- First gear on a small brushed motor. It drives a 40-tooth gear at 5:1, with the shafts 24 mm apart.
- The mate: module 1, 20 degrees, root radius 18.8 mm, tip radius 20.7 mm, its teeth 12.6 to 16.4 mm from the motor's face.
- Motor shaft: 2 mm, with a flat 0.7 mm from its centre, ending 18 mm from the same face.
- A wall at 2.4 mm and another at 18.6 mm bound the room.
- 10 mN m at stall, about 3,600 rpm, greased.
- It must hold on the shaft without glue or a screw.
- A yearly need of two, for one robot.

5:1 on a 40-tooth gear means eight teeth, 4 mm pitch radius. The stall torque puts 0.010 / 0.004 = 2.5 N on a tooth, so sintered PA12 is strong enough, and two pieces need no tooling.

The bore follows the shaft's flatted shape at 97% of its size: 1.94 mm across for a 2 mm shaft. The squeeze holds the pinion in place and the flat carries the torque. That squeeze is only 0.06 mm, less than a sintered bore scatters, so a trial pinion sets the bore's offset, each piece is tried on its motor's shaft, and one that pulls off under 5 N is printed again. A hub 7.8 mm long puts 7.4 mm of that bore on the shaft and stops 0.2 mm short of the outer wall.

The teeth are 3.8 mm wide, in line with the mate's. Their tips stand at 5 mm radius, 0.2 mm off the mate's root. I take the root down to 2.8 mm, so the mate's tips clear it by 0.5 mm, and 1.8 mm of nylon still surrounds the bore. The hub stays just under root size, so nothing outside the tooth width touches the big gear.

The part in CadQuery (millimetres):

```python
"""Wheel pinion. Z runs along the motor's shaft; the origin is the middle of the teeth, 14.5 mm from the motor's face."""

import math
import cadquery as cq

PITCH = 8
PLAY = 0.2  # a hub is this much shorter than PITCH
WIDTH = PITCH - PLAY
PRESSURE_ANGLE, BACKLASH = 20, 0.3  # gears of module 1
GEAR_W = 3.8
TEETH, TIP_R = 8, 5
PINION_ROOT_R, PINION_GRIP = 2.8, 0.03  # its bore is under the shaft by this share
MOTOR_SHAFT = 2
SHAFT_FLAT = 0.15


def polar(r, angle):
    return r * math.cos(angle), r * math.sin(angle)


def tooth_ring(teeth, root_r, tip_r):
    """Involute teeth with one on +X; under the base circle the flank runs in radially."""
    pitch_r, step = teeth / 2, 2 * math.pi / teeth
    thickness = (math.pi - BACKLASH) / 2
    base_r = pitch_r * math.cos(math.radians(PRESSURE_ANGLE))

    def involute(r):
        angle = math.acos(base_r / r)
        return math.tan(angle) - angle

    def half(r):
        return thickness / teeth + involute(pitch_r) - involute(r)

    radii = (base_r, (base_r + tip_r) / 2, tip_r)
    section = cq.Workplane("XY").moveTo(*polar(root_r, -half(base_r)))
    for k in range(teeth):
        up = [polar(r, k * step - half(r)) for r in radii]
        down = [polar(r, k * step + half(r)) for r in reversed(radii)]
        left, right = k * step + half(base_r), (k + 1) * step - half(base_r)
        section = (
            section.lineTo(*up[0])
            .threePointArc(up[1], up[2])
            .lineTo(*down[0])
            .threePointArc(down[1], down[2])
            .lineTo(*polar(root_r, left))
        )
        if k < teeth - 1:
            section = section.lineTo(*polar(root_r, right))
    return section.close()


def flatted(d):
    """Section of a motor shaft with its flat toward +X."""
    r, x = d / 2, d / 2 - d * SHAFT_FLAT
    y = math.sqrt(r**2 - x**2)
    return cq.Workplane("XY").moveTo(x, y).threePointArc((-r, 0), (x, -y)).close()


teeth = tooth_ring(TEETH, PINION_ROOT_R, TIP_R).extrude(GEAR_W / 2, both=True)
hub = cq.Workplane("XY").circle(PINION_ROOT_R - 0.02).extrude(WIDTH / 2, both=True)
bore = flatted(MOTOR_SHAFT * (1 - PINION_GRIP)).extrude(WIDTH, both=True)

result = teeth.union(hub).cut(bore)
```
